A training machine has two sloping arms of 50 × 130 mm tube, and each needs a support from its underside down to the base. The datum is the point where the arm's top face, rising at 35°, meets a level plane 12 mm above the floor: the support should meet the arm around 800 mm up the slope, must not go below that plane, and receives on its inner side the end of a cross tube, 100 mm wide and 50 mm high, which stands on the plane about 960 mm behind the datum. A user's hand can pull the arm sideways with 350 N, 490 mm above the cross tube; the machine stands in a gym, and 400 supports are needed a year, the same for left and right.

Stock box tube, sawn to length, needs no tooling. I choose 50 × 150 × 4 mm in S235: the 50 mm width lies flush with the arm, and the 150 mm depth gives a long seam under it.

The tube stands square to the arm, centred 805 mm up the slope, so its upper end is a plain cut. Only the lower end is mitred, at 35°, to lie on the level plane. Its footprint there runs from about 890 to 1,075 mm behind the datum and takes the whole 100 mm width of the cross tube.

The side pull gives 350 × 490 = 172 N·m. Over a section modulus of 27,400 mm³ that is 6 MPa, so stock size and weld length settle the section, not strength. With no holes or handed features, one piece fits both sides. It is powder coated with the base.

The model, in FreeCAD:

```python
"""Brace.

The origin is the datum, midway across the arm. y runs up the arm's slope and z
square out of its top face, so the level plane falls away at 35 degrees here.
"""

from math import radians, tan

import FreeCAD as App
import Part
from FreeCAD import Vector

WALL, TUBE_R = 4, 6
ARM_W = 50
ARM_H = 130
SLOPE = 35
BRACE_H, BRACE_AT = 150, 805


def rounded_bar(width, height, length, radius):
    bar = Part.makeBox(width, height, length, Vector(-width / 2, -height / 2, -length))
    corners = [e for e in bar.Edges if abs(e.tangentAt(e.FirstParameter).z) > 0.9]
    return bar.makeFillet(radius, corners)


def tube(width, height, length):
    outer = rounded_bar(width, height, length, TUBE_R)
    bore = rounded_bar(width - 2 * WALL, height - 2 * WALL, length, TUBE_R - WALL)
    return outer.cut(bore)


# the space above the level plane, which slopes in this frame, seen from the side
REACH = BRACE_AT + BRACE_H
side = Part.makePolygon([
    Vector(-ARM_W, 0, 0),
    Vector(-ARM_W, REACH, -REACH * tan(radians(SLOPE))),
    Vector(-ARM_W, REACH, 0),
    Vector(-ARM_W, 0, 0),
])
above_underside = Part.Face(side).extrude(Vector(2 * ARM_W, 0, 0))

result = (
    tube(ARM_W, BRACE_H, BRACE_AT)
    .translated(Vector(0, BRACE_AT, -ARM_H))
    .common(above_underside)
)
Part.show(result)
```
